- Fills the gap between a lift arm's hub and the bush beside it, so that arm and shaft cannot wander sideways.
- The shaft is 29.96 in diameter and swings through 60°.
- The gap is 17 mm long. On one side is a bush flange, 42 across; on the other, the flat end of a steel hub, 47 across.
- It must not pinch when the neighbours' tolerances add up.
- It carries no steady load and gets no grease.
- Four per robot: 4,000 a year.

Acetal slides on steel without grease, and at 4,000 a year a small ring suits injection moulding.

The ring is 16.4 long, which leaves 0.6 mm of play in the 17 mm gap. The neighbours' tolerances use up some of that before anything binds.

The bore is 30.4 at its narrow end, so the ring turns freely on the shaft. The outside is 37, giving a wall of 3.3 mm: even all round, so it cools evenly, and small enough to stay inside the edges of both the 42 mm flange and the hub's face. Bore and outside both grow by 0.6 in diameter toward one end, as draft for the mould. It works either way round, so it cannot be fitted wrongly.

The model, in build123d:

```python
"""Spacer."""

from build123d import *

SHAFT_D = 30
SPACER_L = 17
SPACER_PLAY = 0.6
SPACER_D = 37


def outline(points):
    """A closed outline through (x, y) or (x, y, corner radius)."""
    if sum(a[0] * b[1] - a[1] * b[0] for a, b in zip(points, points[1:] + points[:1])) < 0:
        points = points[::-1]
    with BuildSketch() as sketch:
        Polygon(*[p[:2] for p in points], align=None)
        for x, y, r in [p for p in points if len(p) > 2 and p[2]]:
            fillet(sketch.vertices().sort_by_distance((x, y, 0))[0], r)
    return sketch.sketch


def turned(profile, mode=Mode.ADD, plane=Plane.XY):
    """Revolves (radius, z) or (radius, z, corner radius) about a plane's z."""
    revolve(plane.location * (Plane.XZ * outline(profile)), Axis(plane.origin, plane.z_dir), mode=mode)


room = SPACER_L

with BuildPart() as part:
    r, bore, length, draft = SPACER_D / 2, SHAFT_D / 2 + 0.2, room - SPACER_PLAY, 0.3
    turned([(bore + draft, 0), (r + draft, 0), (r, length), (bore, length)])

result = part.part
```
